A toy robot's waist is split by an upright plane. Its front half closes round the lower body's neck, steadies the battery and shows a metallic colour at the flanks. Heights count from the waist's underside, widths from the centre line. The hexagonal neck is 36 mm over corners, centred 1 mm behind the split, and its flange starts 2.25 mm up. The chest shell lies 0.1 mm outside this part. Its lower edge climbs from 6.9 up at 13 out, through 12.9 up at 18 out and 23.9 up at 36 out, to 36.4 up at 52 out. It has 3 mm pegs, 4 mm long, at 20.5 out and 20.4 up, and at 37 out and 30.9 up, on both sides; its recessed wall comes down to 20 mm up at the centre. The rear half's screw posts stand 28.5 out, 23.4 up, and end 4 mm behind the split. A 4 mm hose leaves each side on the split, 40.5 out and 13.2 up, sloping down 35°. The battery's face lies on the split, 6.4 to 36.4 up, under 3 mm foam. Lifting pulls the neck down with 15 N; 60,000 a year.

The part is a thin curved shell with many small seats, so I mould it in ABS with a 2 mm floor and 1.8 mm walls and paint only the outside, 15 µm thick.

A hexagonal notch in the floor fits the neck with 0.15 mm play. The 2 mm floor slips under the flange, which carries the 15 N and can't turn.

The inner pegs get round 3.1 mm holes. The outer ones, 74 mm apart, get slots 0.6 mm longer, which take up differences in shrinkage.

Screw tubes reach 5.2 mm behind the split and cup the rear posts by 1.2 mm. The heads enter from the front and disappear behind the chest.

Four ribs end 2 mm in front of the battery and squeeze its foam from 3 to 2 mm. Their draft thickens them to 1.6 mm at the root, nearly 90% of the wall, where about 60% avoids sink marks. The outer two, 16.5 mm out, therefore start 14 mm up, behind the chest. From the foam's lower edge, 7.4 mm up, they would mark the visible paint as far as the chest's edge, 11 mm up there. The top edge stays 15 mm up at the centre, below the chest's recess, and climbs to 39 mm at the flanks. Each hose gets half of its 4.2 mm bore.

CAD program (CadQuery, mm):

```python
"""Waist front.

X runs across from the centre line, Y up and Z forward from the split. The waist's underside lies at Y = 211.1.
"""

import math
import cadquery as cq

wall = 2.0
rib_t, rib_draft = 1.1, 0.6  # at the crest, and degrees
draft = 0.8  # degrees, on posts and cores
skin_draft, tube_draft = 1.5, 1.3  # degrees, on outer walls and screw tubes
cove, tight_r = 0.8, 0.4  # radii of inside corners: between walls, and where room is short
peg_slot = 0.6
play = 0.15
trim_gap = 0.1
peg_d = 3.0
peg_hole_d = 3.1
peg_depth = 4.0
far = 70.0  # beyond any shell
post_d, clear_d = 5.2, 2.9
tube_d, well_d, well_floor, spigot = 7.6, 5.4, 1.8, 1.2
hose_d = 4.0
torso_y = 4.5
# Height, left, right, front, rear and fullness of each section
trunk_rows = ((209, -36.5, 36.5, 30, 28.5, 2.6), (215, -39, 39, 31, 28.5, 2.5), (222, -44, 44, 32, 29, 2.4), (230, -49, 49, 34.5, 31, 2.4),
              (238, -53, 53, 37.5, 34, 2.5), (247, -55, 55, 40.5, 37.5, 2.7), (261, -57.5, 57.5, 42.5, 39, 3.2), (274, -56.5, 56.5, 41, 39, 3.4),
              (284, -51, 51, 35.5, 38, 3.2), (293, -45, 45, 26.5, 35, 3.0), (300, -39, 39, 18, 32.5, 2.8), (305, -32, 32, 11, 30.5, 2.7),
              (309, -19, 19, 5, 29, 2.5))
waist_edge = ((13, 226), (15, 236), (28, 241), (40, 249), (48, 250), (58, 250))
waist_inset, waist_floor = wall + trim_gap, 211.1
waist_pegs = ((20.5, 231.5), (-20.5, 231.5), (37, 242), (-37, 242))
waist_screws = ((28.5, 234.5, 4), (-28.5, 234.5, 4))  # behind the chest's armour
hose_socket, hose_socket_angle, hose_socket_d = (40.5, 224.3), 35.0, 10.0
cell_y = 232.5
cell_pad = (38.0, 24.0)
foam_gap = 2.0
hip_y = 5.5
pelvis_neck_r = 18.0
waist_deck = waist_floor + wall + 0.25


def tan(degrees):
    return math.tan(math.radians(degrees))


def polar(r, degrees):
    return r * math.cos(math.radians(degrees)), r * math.sin(math.radians(degrees))


def both(half):
    """An outline that is symmetric about X = 0, from its right half."""
    return [*half, *((-x, y) for x, y in reversed(half))]


def rectangle(width, height, at=(0, 0)):
    return [(at[0] + sx * width / 2, at[1] + sy * height / 2) for sx, sy in ((-1, -1), (1, -1), (1, 1), (-1, 1))]


def inset(points, by):
    """The anticlockwise outline moved inward by that much; outward if negative."""
    moved = []
    for a, b, c in zip([points[-1], *points[:-1]], points, [*points[1:], points[0]]):
        n, m = (cq.Vector(p[1] - q[1], q[0] - p[0], 0).normalized() for p, q in ((a, b), (b, c)))
        shift = (n + m) * (by / (1 + n.dot(m)))
        moved.append((b[0] + shift.x, b[1] + shift.y))
    return moved


def block(points, z0, z1, angle=draft):
    """A prism with draft: it has the outline at z0 and narrows toward z1, or widens if the angle is negative."""
    top = inset(points, abs(z1 - z0) * tan(angle))
    low, high = [cq.Vector(x, y, z0) for x, y in points], [cq.Vector(x, y, z1) for x, y in top]
    sides = [[low[k - 1], low[k], high[k], high[k - 1]] for k in range(len(low))]
    faces = [cq.Face.makeFromWires(cq.Wire.makePolygon(ring, close=True)) for ring in (low, high, *sides)]
    return cq.Solid.makeSolid(cq.Shell.makeShell(faces)).fix()


def post(at, d, z0, z1, angle=draft):
    """A post or core pin, d across at z0, that grows toward its root at z1."""
    height = abs(z1 - z0)
    plane = cq.Plane(origin=(at[0], at[1], z0), xDir=(0.8, 0.6, 0), normal=(0, 0, 1 if z1 > z0 else -1))
    return cq.Solid.makeCone(d / 2, d / 2 + height * tan(angle), height).moved(plane.location)


def skin_at(form, at):
    """The height of a form's outer surface over a place on the seam."""
    line = cq.Edge.makeLine(cq.Vector(at[0], at[1], 0), cq.Vector(at[0], at[1], far))
    return max(v.Z for v in line.intersect(form).Vertices())


def summed(steps):
    run = [0]
    for step in steps:
        run.append(run[-1] + step)
    return run


def between(rows, run, s):
    k = min(sum(r <= s for r in run), len(run) - 1) - 1
    t = (s - run[k]) / (run[k + 1] - run[k])
    return tuple(u + (v - u) * t for u, v in zip(rows[k], rows[k + 1]))


def section(y, x0, x1, high, fullness, slope, mid, lean):
    """Points on half a superellipse that stands on the chord from x0 to x1; its flanks lean in by slope, for draft."""
    middle, half = (x0 + x1) / 2, (x1 - x0) / 2
    narrow, fine = min(slope * high, 0.6 * half), []
    for k in range(201):
        c, rise = math.cos(k * math.pi / 200), math.sin(k * math.pi / 200) ** (2 / fullness) if 0 < k < 200 else 0
        out = (1 - narrow * rise / half) * math.copysign(abs(c) ** (2 / fullness), c)
        fine.append((middle + half * out, y + lean * high * rise, mid + high * rise))
    run = summed(math.dist(p, q) for p, q in zip(fine, fine[1:]))
    return [cq.Vector(*between(fine, run, run[-1] * k / 32)) for k in range(33)]


def lofted(sections):
    """The solid under a smooth skin through sections."""
    skin = cq.Face.makeSplineApprox(sections, tol=0.03, minDeg=3, maxDeg=3)
    edges = skin.Edges()
    ends = []
    for points in (sections[0], sections[-1]):
        crest = cq.Vertex.makeVertex(*points[len(points) // 2].toTuple())
        ends.append(min(edges, key=lambda e: e.distance(crest)))
    rims = [e for e in edges if e not in ends]
    chords = [cq.Edge.makeLine(e.startPoint(), e.endPoint()) for e in ends]
    loops = [[*rims, *chords], *([e, c] for e, c in zip(ends, chords))]
    flats = [cq.Face.makeFromWires(cq.Wire.assembleEdges(loop)) for loop in loops]
    return cq.Solid.makeSolid(cq.Shell.makeShell([skin, *flats])).fix()


def steps_of(rows):
    return [math.hypot(b[0] - a[0], max(abs(v - u) for u, v in zip(a[1:4], b[1:4]))) for a, b in zip(rows, rows[1:])]


def faired(rows, count):
    """Rows at even steps, on curves that pass through the given ones and never overshoot them."""
    steps = steps_of(rows)
    run = summed(steps)
    rates = [[(v - u) / h for u, v in zip(a, b)] for a, b, h in zip(rows, rows[1:], steps)]
    slopes = [rates[0], *([2 * p * q / (p + q) if p * q > 0 else 0 for p, q in zip(a, b)] for a, b in zip(rates, rates[1:])), rates[-1]]
    out = []
    for i in range(count):
        s = i * run[-1] / (count - 1)
        k = min(sum(r <= s for r in run), len(steps)) - 1
        t, h = (s - run[k]) / steps[k], steps[k]
        out.append(tuple((1 + 2 * t) * (1 - t) ** 2 * a + t * (1 - t) ** 2 * h * p + t * t * (3 - 2 * t) * b + t * t * (t - 1) * h * q
                         for a, b, p, q in zip(rows[k], rows[k + 1], slopes[k], slopes[k + 1])))
    return out


def offset_rows(rows, depth):
    """The rows of the surface that lies so deep under the given ones; the shut top moves in, the open bottom runs past."""
    run = [r[0] for r in rows]
    first, last = run[0], run[-1] - depth
    ball = [(depth * math.sin(t), depth * math.cos(t)) for t in (math.pi * (k / 24 - 0.5) for k in range(25))]
    out = []
    for k in range(241):
        y = first + (last - first) * (1 - math.cos(math.pi * k / 240)) / 2
        near = [(between(rows, run, min(max(y + dy, run[0]), run[-1])), reach) for dy, reach in ball]
        row = (y, max(r[1] + d for r, d in near), *(min(r[i] - d for r, d in near) for i in (2, 3)), near[12][0][4])
        out += [row] if min((row[2] - row[1]) / 2, row[3]) > 1.5 else []
    return [(out[0][0] - 1, *out[0][1:]), *out[1:]]


def trunk(depth, sections=48):
    """The front half of the smooth trunk, that far under its skin; it reaches past the seam."""
    fine = offset_rows(faired([(*r[:4], r[5]) for r in trunk_rows], 240), depth)
    run = summed(steps_of(fine))
    even = [between(fine, run, run[-1] * k / (sections - 1)) for k in range(sections)]
    even = [even[0], *(tuple((u + 2 * v + w) / 4 for u, v, w in zip(*even[k - 1:k + 2])) for k in range(1, sections - 1)), even[-1]]
    past, skin = 1.0, []
    for k, (y, x0, x1, high, fullness) in enumerate(even):
        a, b = even[max(k - 1, 0)], even[min(k + 1, sections - 1)]
        steep = min(math.hypot(1, max(abs(b[1] - a[1]), abs(b[2] - a[2])) / (b[0] - a[0])), 4)
        lean = -tan(draft + 0.1) * k / (sections - 1)
        skin.append(section(y, x0, x1, high + past, fullness, tan(skin_draft) * steep, -past, lean))
    return lofted(skin)


# The outer form, with the hose sockets
skin = trunk(waist_inset)
r = hose_socket_d / 2
socket_plane = cq.Plane(origin=(*hose_socket, 0), xDir=(*polar(1, -90 - hose_socket_angle), 0), normal=(0, 0, 1))
sockets = (
    cq.Workplane(socket_plane)
    .polyline([(0, 0), (r, 0), (r, 2.6), (r - 1, 3.8), (0, 3.8)])
    .close()
    .revolve(180, (0, 0, 0), (0, -1, 0))
    .mirror("YZ", union=True)
)
form = (
    cq.Workplane(obj=skin)
    .intersect(cq.Workplane(obj=block(rectangle(200, 200, (0, waist_floor + 100)), 0, far)))
    .union(sockets)
)

# The room inside, rounded where the wall meets the floor
room = cq.Workplane(obj=trunk(waist_inset + wall * 0.9)).intersect(
    cq.Workplane(obj=block(rectangle(200, 200, (0, waist_floor + wall + 100)), -1, far))
)
room = (
    room.edges()
    .filter(lambda e: abs(e.Center().y - waist_floor - wall) < 1)
    .sort(lambda e: e.Length())[-1]
    .fillet(cove)
)

# The tubes round the screws' heads
for s in waist_screws:
    room = room.cut(cq.Workplane(obj=post(s, tube_d + 0.2 + 2 * s[2] * tan(tube_draft), -2, far, tube_draft)))

# The outer ribs start behind the chest, which hides their sink marks
low = cell_y - cell_pad[1] / 2
for x, start, top in ((9.5, low - 2, 225), (16.5, waist_floor + 14, 235)):
    for at in ((x, (start + top) / 2), (-x, (start + top) / 2)):
        room = room.cut(cq.Workplane(obj=block(rectangle(rib_t, top - start, at), foam_gap, far, -rib_draft)))

# The shell, its ribs rounded at their roots
waist = form.cut(room).edges(cq.selectors.BoxSelector((-20, 217, 18), (20, 237, far))).fillet(tight_r)

# The upper edge, with the outline at Z = 20
edge = both([*waist_edge, (58, 320)])
waist = waist.cut(cq.Workplane(obj=block(inset(edge, 22 * tan(1)), -2, 46, -1)))

# The hoses' bores
bores = (
    cq.Workplane(cq.Plane(origin=(*hose_socket, 0), xDir=(0, 0, -1), normal=(*polar(1, -hose_socket_angle), 0)))
    .workplane(offset=-6)
    .circle(hose_d / 2 + 0.1)
    .extrude(12)
    .mirror("YZ", union=True)
)
waist = waist.cut(bores)

# The notch for the hexagonal neck, whose own seam lies at z
reach, z = pelvis_neck_r + play, torso_y - hip_y
half = [(reach + 0.1, -5), *((x, z + y) for x, y in (polar(reach, 0), polar(reach, 60)))]
saddle = (
    cq.Workplane("XZ", origin=(0, waist_floor - 2, 0))
    .polyline(both(half))
    .close()
    .extrude(-(waist_deck + 1 - (waist_floor - 2)))
)
waist = waist.cut(saddle)

# Nothing of the shell stands behind the seam
waist = waist.cut(cq.Workplane("XY").box(1000, 1000, 200).translate((0, 0, -100)))

# The holes for the torso's pegs. The outer pair are slots, which take up the shrinkage between them
for at in waist_pegs[:2]:
    z = skin_at(skin, at)
    waist = waist.cut(cq.Workplane(obj=post(at, peg_hole_d - 6 * tan(draft), z - peg_depth - 3, z + 3)))
grown = 2 * (peg_depth + 3) * tan(draft)
width, height = peg_hole_d + peg_slot + grown, peg_hole_d + grown
slot = cq.Sketch().rect(width, height).vertices().fillet(min(peg_d / 2, 0.45 * height))
for at in waist_pegs[2:]:
    mouth = cq.Plane(origin=(*at, skin_at(skin, at) + 3), xDir=(1, 0, 0), normal=(0, 0, -1))
    waist = waist.cut(cq.Workplane(mouth).placeSketch(slot).extrude(peg_depth + 6, taper=draft))

# Where the screw tubes stand past the seam and cup the posts
for s in waist_screws:
    waist = waist.union(cq.Workplane(obj=post(s, tube_d, -(s[2] + spigot), 0, tube_draft)))

# The screws' wells, clearance holes and seats for the posts
for s in waist_screws:
    waist = waist.cut(cq.Workplane(obj=post(s, well_d, well_floor - s[2], far)))
    clearance = cq.Workplane("XY", origin=(s[0], s[1], -(s[2] + 1))).circle(clear_d / 2).extrude(well_floor + 2)
    seat = cq.Workplane("XY", origin=(s[0], s[1], -(s[2] + spigot + 0.2))).circle((post_d + 0.25) / 2).extrude(spigot + 0.2)
    waist = waist.cut(clearance).cut(seat)

result = waist
```
